Three pivots of a rover end in an M10 thread with a lock nut. This piece goes under the nut and holds the moving part on. One design should serve all three; three are needed a year.

- At two pivots it presses on a flat plate round a 20 mm hole. The axle's end lies 0.3 mm below the plate's face.
- At the third it seats on the 16 mm shoulder of a pin. It must keep a turning bush flange, 24 mm across, from coming off.
- The nut is 16 mm across flats and clamps with 10 kN.
- The shortest thread is 27 mm long, and the nut needs 11.4 mm of it.
- On the plate, screw heads begin 32 mm from the axis.
- It is outdoors and in plain view.

A thick round cap does both jobs. At 36 mm across it reaches 8 mm past the edge of the 20 mm hole all round, and it covers the 24 mm bush flange with ease. The nearest screw heads are 14 mm away.

It has to bridge that hole under the nut, so it is a solid 12 mm thick rather than a washer. Nut and cap together use 23.4 mm of the 27 mm thread.

The pin's shoulder is the tighter seat. Between the 10.5 mm bore and the 16 mm shoulder there are about 114 mm², so 10 kN gives 88 MPa, which 6061-T6 bears.

Above 5 mm the outside tapers in two steps to 22 mm, just wider than the nut's corners, which leaves no sharp rim. It is turned from bar, parted off and painted dark, but the underside and the nut's seat are masked and stay bare: paint there would creep under the 10 kN and slacken the nut, and the bush flange would rub it off.

The model, in build123d:

```python
"""Pivot cap."""

from build123d import *

CLEAR = {3: 3.4, 4: 4.5, 5: 5.5, 6: 6.6, 8: 8.4, 10: 10.5}  # clearance holes
CAP_D = 36
CAP_T = 12


def outline(points, radius=0, plane=Plane.XY):
    with BuildSketch(plane, mode=Mode.PRIVATE) as shape:
        Polygon(*points, align=None)
        if radius:
            fillet(shape.vertices(), radius)
    return shape.sketch


def turn(profile):
    """Revolves (radius, z) points about z."""
    revolve(outline(profile, plane=Plane.XZ), Axis.Z)


CAP_PROFILE = [(CLEAR[10] / 2, 0), (CAP_D / 2, 0), (CAP_D / 2, 5), (CAP_D / 2 - 3, 9), (11, CAP_T), (CLEAR[10] / 2, CAP_T)]

with BuildPart() as cap:
    turn(CAP_PROFILE)

result = cap.part
```
